A camera head turns between a motor on one side and an undriven bearing point on the other. This part is the fixed half of that point, and the camera's cable runs through it. Heights are from the seat in the supporting arm.

- Seat: a 10.5 mm pilot hole through a 1 mm floor, inside an 18.5 mm recess. Three M1.4 screws on a 13.6 mm circle come from behind and reach 1.2 mm past the seat.
- Ball bearing 5 × 9 × 3, from z = 2.4 to 5.4, fixed in the head. It must be free to slide endways. The housing round it starts at z = 3 and narrows to a 6 mm bore at z = 6.
- The cable, with its plug, passes through a 3.3 mm circle. Its plastic sleeve is 3.85 mm outside, flared to 5.8 at the arm's end, and is pressed in.
- Load: 10 N sideways when the head is pushed.
- 20,000 a year.

A true journal with a hole through it is lathe work, so the pin is turned from stainless 303 bar, which cuts freely and needs no coating. The three threads are drilled and tapped afterwards in a jig.

The journal is 4.99 mm, a sliding fit, so the bearing can find its own place along it and no end load builds up between the two sides. It runs to z = 6, 0.6 mm past the bearing.

The bore is 3.7 mm and grips the 3.85 mm sleeve. A 90 degree countersink, 5.8 mm wide, receives the flare, so the cable meets no edge. The bore leaves the journal a wall of 0.65 mm. With 10 N acting 1.9 mm above the flange, the stress is 19 / 8.5 = 2.2 MPa.

The flange is 16.2 mm across, to hold the screw circle, and 2 mm thick. Its face stays 0.4 mm below the bearing. A 10.4 mm spigot, 1 mm long, centres the pin in the arm.

The part in CadQuery (millimetres):

```python
"""Idler pin."""

import math
import cadquery as cq

FLANGE_D = 16.2
SPIGOT_D = 10.4
SPIGOT_H = 1
BEARING_BORE = 5
BEARING_W = 3
CUP_END = 7.3
SHAFT_BORE = 3.7
SLIP = 0.01
STATOR_PCD = 13.6
STATOR_SCREWS = (30, 150, 270)
SCREW_D = 1.4
IDLER_H = 4.3
IDLER_FLANGE_T = 2
LEAD_IN = 0.2
SHAFT_FLARE = 5.8


def polar(radius, angle):
    return radius * math.cos(math.radians(angle)), radius * math.sin(math.radians(angle))


def on_circle(diameter, angles):
    return [polar(diameter / 2, angle) for angle in angles]


def turned(profile):
    """A solid of revolution about z from (radius, z) points."""
    return cq.Workplane("XZ").polyline(profile).close().revolve(360, (0, 0, 0), (0, 1, 0))


def idler_pin_profile():
    journal = (BEARING_BORE - SLIP) / 2
    tip = CUP_END - IDLER_H + BEARING_W
    return [(SPIGOT_D / 2 - LEAD_IN, -SPIGOT_H), (SPIGOT_D / 2, LEAD_IN - SPIGOT_H), (SPIGOT_D / 2, 0), (FLANGE_D / 2, 0), (FLANGE_D / 2, IDLER_FLANGE_T), (journal, IDLER_FLANGE_T),
            (journal, tip - LEAD_IN), (journal - LEAD_IN, tip)]


profile = idler_pin_profile()
result = (
    turned([(0, -SPIGOT_H), *profile, (0, profile[-1][1])])
    .faces("<Z")
    .workplane(origin=(0, 0, -SPIGOT_H))
    .cskHole(SHAFT_BORE, SHAFT_FLARE, 90)
    .copyWorkplane(cq.Workplane("XY", origin=(0, 0, IDLER_FLANGE_T)))
    .pushPoints(on_circle(STATOR_PCD, STATOR_SCREWS))
    .hole(SCREW_D)
)
```
